The upper body of a robot has a front and a back shell, both 3 mm ABS, that meet edge to edge down the right side with a 1 mm gap. This part lies behind that seam, stays with the front shell and lets the back be taken off again and again, by M4 screws 13 mm behind the seam at 925 and 1,020 mm above the floor. The shells' outside curves from 93 mm off the robot's middle at 895 mm height to 147 mm at 1,105 mm; a waistband fills the inside up to 897 mm, and the opening for the arm starts at about 1,110 mm. The back holds a 0.4 kg screen and a stop button that people hit hard. Volume: 150 a year.

A formed shell can't have a lip turned in behind its own edge, so the lap has to be a separate strip. It must fit a surface that curves both ways, which a bent metal strip wouldn't do. Sintered PA12 does, without a tool.

The strip's outer face lies 3.1 mm inside the body's outline: the shell's wall and 0.1 mm for glue. It runs from 900 to 1,100 mm, between the waistband and the arm's opening. It reaches 14 mm ahead of the seam, which gives a bond nearly 200 x 13.5 mm on the front shell, and 24 mm behind it, so that the screws have material all round.

It is 4 mm thick, just enough for M4 brass inserts 4 mm long, in 5 mm holes square to the surface. The back comes off often, and screws cut straight into nylon would wear out. Blows on the stop button push the back forward along the strip, so they load the screws in shear and don't pull the inserts out.

CAD program (build123d, mm):

```python
"""Seam strip right."""

import functools
import math
from build123d import *

TORSO_ROWS = [(860, 88, 65, 65, 2.0, 0), (895, 93, 68, 67, 2.0, 0), (950, 106, 74, 70, 2.1, 0), (1000, 120, 84, 76, 2.2, 3), (1035, 130, 92, 80, 2.2, 14),
              (1070, 138, 97, 83, 2.2, 24), (1105, 147, 91, 84, 2.2, 17), (1140, 167, 77, 80, 2.2, 4), (1168, 176, 62, 68, 2.2, 0), (1186, 164, 52, 58, 2.2, 0),
              (1199, 123, 47, 52, 2.1, 0), (1213, 72, 44, 47, 2.0, 0), (1224, 55, 43, 45, 2.0, 0)]
TORSO_WALL = 3
GLUE_LINE = 0.1
STRIP_Y, STRIP_Z, STRIP_T = (-14, 24), (900, 1100), 4  # a strip laps each side seam
BACK_SIDE_Y, BACK_SIDE_Z, BACK_END_Z = 13, (925, 1020), (888, 1203)  # the back's six screws
BUST_X, BUST_SPREAD = 62, 42
SIDES = (1, -1)  # left, right
FAR = 1000


def smooth(rows, count):
    """Rows at even steps, on curves that pass through the given ones and never overshoot them."""
    steps = [math.hypot(b[0] - a[0], max(abs(v - u) for u, v in zip(a[1:4], b[1:4]))) for a, b in zip(rows, rows[1:])]
    rates = [[(v - u) / h for u, v in zip(a, b)] for a, b, h in zip(rows, rows[1:], steps)]
    slopes = [rates[0], *([2 * p * q / (p + q) if p * q > 0 else 0 for p, q in zip(a, b)] for a, b in zip(rates, rates[1:])), rates[-1]]
    out = []
    for i in range(count):
        s, k = i * sum(steps) / (count - 1), 0
        while k < len(steps) - 1 and s > steps[k]:
            s, k = s - steps[k], k + 1
        t, h = s / steps[k], steps[k]
        out.append([(1 + 2 * t) * (1 - t) ** 2 * a + t * (1 - t) ** 2 * h * p + t * t * (3 - 2 * t) * b + t * t * (t - 1) * h * q for a, b, p, q in zip(rows[k], rows[k + 1], slopes[k], slopes[k + 1])])
    return out


def section(row, count, first):
    """Points round one level section, from the point number first."""
    z, half, front, back, full, bust, cx, cy = (*row, *(2, 0, 0, 0)[len(row) - 4:])
    points = []
    for k in range(first, first + count):
        c, s = math.cos(2 * math.pi * k / count), math.sin(2 * math.pi * k / count)
        r = (abs(c) ** full + abs(s) ** full) ** (-1 / full)
        x, y = half * r * c, (back if s > 0 else front) * r * s
        swell = min(s, 0) * bust * sum(math.exp(-((x - side * BUST_X) / BUST_SPREAD) ** 2) for side in SIDES)
        points.append(Vector(cx + x, cy + y + swell, z))
    return points


def body(rows, wall, levels, count, first=1):
    """A smooth solid through the rows; with a wall, the room that lies so far inside it."""
    grid = [section(row, count, first) for row in smooth(rows, levels)]
    wires = []
    for i, loop in enumerate(grid):
        low, high = grid[max(i - 1, 0)], grid[min(i + 1, levels - 1)]
        ways = [(high[k] - low[k]).cross(loop[(k + 1) % count] - loop[k - 1]).normalized() for k in range(count)]
        if i in (0, levels - 1):  # the ends stay level
            ways = [Vector(v.X, v.Y, 0) / (v.X ** 2 + v.Y ** 2) for v in ways]
        wires.append(Wire([Edge.make_spline([p + v * wall for p, v in zip(loop, ways)], periodic=True, parameters=list(range(count + 1)))]))
    return Solid.make_loft(wires)


def block(x=(-FAR, FAR), y=(-FAR, FAR), z=(-FAR, 2 * FAR)):
    return Solid.make_box(x[1] - x[0], y[1] - y[0], z[1] - z[0], Plane((x[0], y[0], z[0])))


def facing(at, way, across=None):
    """A place at a point, with its z along way."""
    return Plane(origin=at, z_dir=way, x_dir=across).location


def on_surface(solid, start, way):
    """The place where a line from inside leaves a body: z is the surface's normal, x is level."""
    point, normal = max(solid.find_intersection_points(Axis(start, way)), key=lambda hit: hit[0].dot(Vector(way)))
    return facing(point, normal, Vector(0, 0, 1).cross(normal))


@functools.cache
def chest(wall=0, side=1):
    return body(TORSO_ROWS, wall, 30, 32, 8 * side)


@functools.cache
def back_screws():
    """Two in the left seam strip, two in the right one, one in the waistband and one in the neck."""
    sides = [on_surface(chest(), (0, BACK_SIDE_Y, z), (side, 0, 0)) for side in SIDES for z in BACK_SIDE_Z]
    return sides + [on_surface(chest(0, -1), (0, 0, z), (0, 1, 0)) for z in BACK_END_Z]


@functools.cache
def make_seam_strip_left():  # bonded in the front shell; the back is screwed to it
    with BuildPart() as strip:
        add(chest(TORSO_WALL + GLUE_LINE) & block((0, FAR), STRIP_Y, STRIP_Z))
        add(chest(TORSO_WALL + GLUE_LINE + STRIP_T), mode=Mode.SUBTRACT)
        with Locations(*back_screws()[:2]):  # for M4 inserts
            Cylinder(2.5, 24, mode=Mode.SUBTRACT)
    return strip.part


with BuildPart() as strip:
    add(make_seam_strip_left())
    mirror(about=Plane.YZ, mode=Mode.REPLACE)

result = strip.part
```
